This housing holds the first gear stage between a 540 kW, 5,000 rpm engine and the main gearbox of a cargo drone. Measure from the axis of the slow shaft and the gearbox's flat pad: the pad has a 130 mm bore, six M12 threads at (±80, 0) and (±60, ±50) mm, and a 14 mm oil passage 75 mm below the axis. The fast shaft lies 155.8 mm to the right, seen from the engine toward the pad, and 62.9 mm below. The gears are 264 and 88 mm over their teeth and need 62 mm between bearings, which are 110 x 20 mm on the slow shaft and 90 x 20 mm on the fast one; the latter arrives already pressed on its pinion. A separate lid carries the outer bearings. The teeth load each shaft sideways with 27 kN, in warm oil, and 36 housings are needed a year.

Both bearing seats and the pilot must share one accurate position, so the case is milled from 7075 plate. At 36 a year a casting pattern isn't worth its delay.

The floor is 30 mm thick. It takes the 20 mm bearings and still leaves a shoulder behind each. The M12 heads are sunk 13 mm into it, clear of the wheel, with 17 mm left under them. An 8 mm long pilot centres the case on the pad.

The slow bearing's seat is 0.08 mm under size, because aluminium opens as the oil warms. The fast bearing's seat is 0.04 mm over, so the pinion and its bearing slide in together and are held by retaining compound.

The room follows both gears with 5 mm to spare. Its wall is 9 mm round the wheel and 17 mm round the pinion, with lobes only where the seven M8 lid screws and two dowels need depth. A 14 mm hole continues the oil passage.

The part in CadQuery (millimetres):

```python
"""Input case."""

import math
import cadquery as cq

LEAD = 1  # lead-in chamfer
GRIP = 0.04
WARM_GRIP = 0.08  # off a bearing's seat in aluminium, which opens as the oil warms
MILLED_PLAY = 0.12
PRESS = 0.03
INPUT_MODULE, FAST_TEETH, WHEEL_TEETH, FAST_DROP = 4, 20, 64, 22
SLOW_BEARING = (70, 110, 20)
FAST_BEARING = (50, 90, 20)
INPUT_BACK, INPUT_ROOM, INPUT_WALL, INPUT_PILOT_D, INPUT_PILOT = 30, 62, 9, 130, 8
WHEEL_ROOM_R = 137
FAST_ROOM_R = 49
LID_BOSS_R = 64
LID_LOBE_R = 11
INPUT_BOLTS = [(80, 0), (60, 50), (-60, 50), (-80, 0), (-60, -50), (60, -50)]
SPILL_D = 14
SPILL_DROP = 75
THREAD_PITCH = {3: 0.5, 4: 0.7, 5: 0.8, 6: 1, 8: 1.25, 10: 1.5, 12: 1.75, 14: 2, 16: 2, 20: 2.5, 24: 3}
TAP_DRILL = {3: 2.5, 4: 3.3, 5: 4.2, 6: 5, 8: 6.8, 10: 8.5, 12: 10.2, 14: 12, 16: 14, 20: 17.5, 24: 21}
CLEAR = {3: 3.4, 4: 4.5, 5: 5.5, 6: 6.6, 8: 9, 10: 11, 12: 13.5, 14: 15.5, 16: 17.5, 20: 22}
COUNTERBORE = {6: 11, 8: 15, 10: 18, 12: 20}


def polar(r, a, centre=(0, 0)):
    return centre[0] + r * math.cos(math.radians(a)), centre[1] + r * math.sin(math.radians(a))


FAST_AT = polar(INPUT_MODULE * (FAST_TEETH + WHEEL_TEETH) / 2, -FAST_DROP)
INPUT_L = INPUT_BACK + INPUT_ROOM
LID_BOLTS = [polar(WHEEL_ROOM_R + 12, a) for a in (35, 90, 150, 210, 275)] + [polar(LID_BOSS_R + 8, a, FAST_AT) for a in (20, -75)]
LID_DOWELS = [polar(WHEEL_ROOM_R + 12, a) for a in (62, 243)]


def on_circle(edge, centre, r):
    """Whether an upright edge stands on a circle."""
    at = edge.Center()
    return abs(math.hypot(at.x - centre[0], at.y - centre[1]) - r) < 1e-3


def round_both(wheel_r, fast_r, height, fillet):
    """A block round both gears, with its inside corners rounded."""
    return (
        cq.Workplane("XY")
        .circle(wheel_r)
        .extrude(height)
        .union(cq.Workplane("XY").center(*FAST_AT).circle(fast_r).extrude(height))
        .edges("|Z")
        .filter(lambda e: on_circle(e, (0, 0), wheel_r) and on_circle(e, FAST_AT, fast_r))
        .fillet(fillet)
    )


def input_body():
    """Of the input case and its lid: a wall round both gears, with a lobe at each screw and dowel."""
    wheel_r, fast_r = WHEEL_ROOM_R + INPUT_WALL, FAST_ROOM_R + INPUT_WALL + 8
    places = LID_BOLTS + LID_DOWELS
    lobes = cq.Workplane("XY").pushPoints(places).circle(LID_LOBE_R).extrude(INPUT_L)
    return (
        round_both(wheel_r, fast_r, INPUT_L, 40)
        .union(lobes)
        .edges("|Z")
        .filter(
            lambda e: any(on_circle(e, at, LID_LOBE_R) for at in places)
            and (on_circle(e, (0, 0), wheel_r) or on_circle(e, FAST_AT, fast_r))
        )
        .fillet(10)
    )


def bearing_pocket(bearing, relief, grip=WARM_GRIP):
    """A bearing's seat, and under it room for the inner ring."""
    r, inner_r, depth = (bearing[1] - grip) / 2, (bearing[1] - 12) / 2, bearing[2]
    return (
        cq.Workplane("XZ")
        .polyline([
            (0, 0),
            (r + LEAD, 0),
            (r, -LEAD),
            (r, -depth),
            (inner_r, -depth),
            (inner_r, -depth - relief),
            (0, -depth - relief),
        ])
        .close()
        .revolve(360, (0, 0, 0), (0, 1, 0))
    )


pilot = (
    cq.Workplane("XY", origin=(0, 0, -INPUT_PILOT))
    .circle((INPUT_PILOT_D - MILLED_PLAY) / 2)
    .extrude(INPUT_PILOT + 4)
    .faces("<Z")
    .edges()
    .chamfer(LEAD)
)
room = round_both(WHEEL_ROOM_R, FAST_ROOM_R, INPUT_ROOM, 10).translate((0, 0, INPUT_BACK))

case = (
    input_body()
    .union(pilot)
    .cut(room)
    .cut(bearing_pocket(SLOW_BEARING, INPUT_BACK).translate((0, 0, INPUT_BACK)))
    .cut(bearing_pocket(FAST_BEARING, 3, -GRIP).translate((*FAST_AT, INPUT_BACK)))
)
case = (
    case.copyWorkplane(cq.Workplane("XY", origin=(0, 0, INPUT_BACK)))
    .pushPoints(INPUT_BOLTS)
    .cboreHole(CLEAR[12], COUNTERBORE[12], 13, INPUT_BACK)
    .pushPoints([(0, -SPILL_DROP)])
    .hole(SPILL_D, INPUT_BACK)
)
# blind threads, drilled three pitches deeper, and dowel holes
case = (
    case.copyWorkplane(cq.Workplane("XY", origin=(0, 0, INPUT_L)))
    .pushPoints(LID_BOLTS)
    .cboreHole(TAP_DRILL[8], 8, 18, 18 + 3 * THREAD_PITCH[8])
    .pushPoints(LID_DOWELS)
    .hole(8 - PRESS, 14)
)

result = case
```
